In a warehouse robot's steel frame, this piece holds the foot of one of the two upright 20 mm rods on which a sprung drive wheel slides; the other stands 270 mm behind it, in a rib of its own. It lies on the 5 mm base plate and butts against the upright face of a lengthwise rib; the rod's axis is 157 mm from that face, the base plate ends at 187 mm, where a rim welded on after this piece stands 15 mm above it, and a 35 mm polyurethane buffer round the rod rests 20 mm above the plate. The rod has an M8 thread in its end, reached through an 18 mm hole in the base plate, and is pulled up with as much as 350 N and pushed sideways with about 230 N; 1,000 are needed a year.

The rod must stand upright and take side load at its foot, in a frame that is welded. A sawn bar of S235, 30 x 20 mm and 179 mm long, welds to both neighbours and needs no shaping. It stops 8 mm short of the base plate's edge, which leaves a ledge for the weld, laid before the rim closes it in.

The 20 mm height puts the buffer at its level. A close bore of 20.02 mm, 10 mm deep, takes the side load, so the screw only has to pull. The 10 mm left below it carries a 9 mm hole for the M8 screw, whose head hides in the base plate's opening. A lead-in guides the rod.

The bore is cut after welding, in one setting with the one for the same wheel's second rod, 270 mm behind it. Cut earlier, it would move with the weld's distortion and the wheel's bushings would bind.

The model, in CadQuery:

```python
"""Front side rib."""

import cadquery as cq

RIB_X = 115
RIB_W = 16
SIDE_RIB_W, SIDE_RIB_H, SIDE_RIB_END = 30, 20, 302
TRACK = 560
ROD_D = 20
ROD_SEAT = 10
CLEAR = {3: 3.4, 4: 4.5, 5: 5.5, 6: 6.6, 8: 9}
SLIP = 0.04
LEAD_IN = 0.5


def side_rib(seats_x):
    start = RIB_X + RIB_W / 2
    places = [(x - start, 0) for x in seats_x]
    return (
        cq.Workplane("XY")
        .box(SIDE_RIB_END - start, SIDE_RIB_W, SIDE_RIB_H, centered=(False, True, False))
        .faces(">Z")
        .workplane(origin=(0, 0, 0))
        .pushPoints(places)
        .cboreHole(CLEAR[8], ROD_D + SLIP / 2, ROD_SEAT)
        .faces(">Z")
        .edges("%CIRCLE")
        .chamfer(LEAD_IN)
    )


def make_front_side_rib():
    return side_rib([TRACK / 2])


result = make_front_side_rib()
```
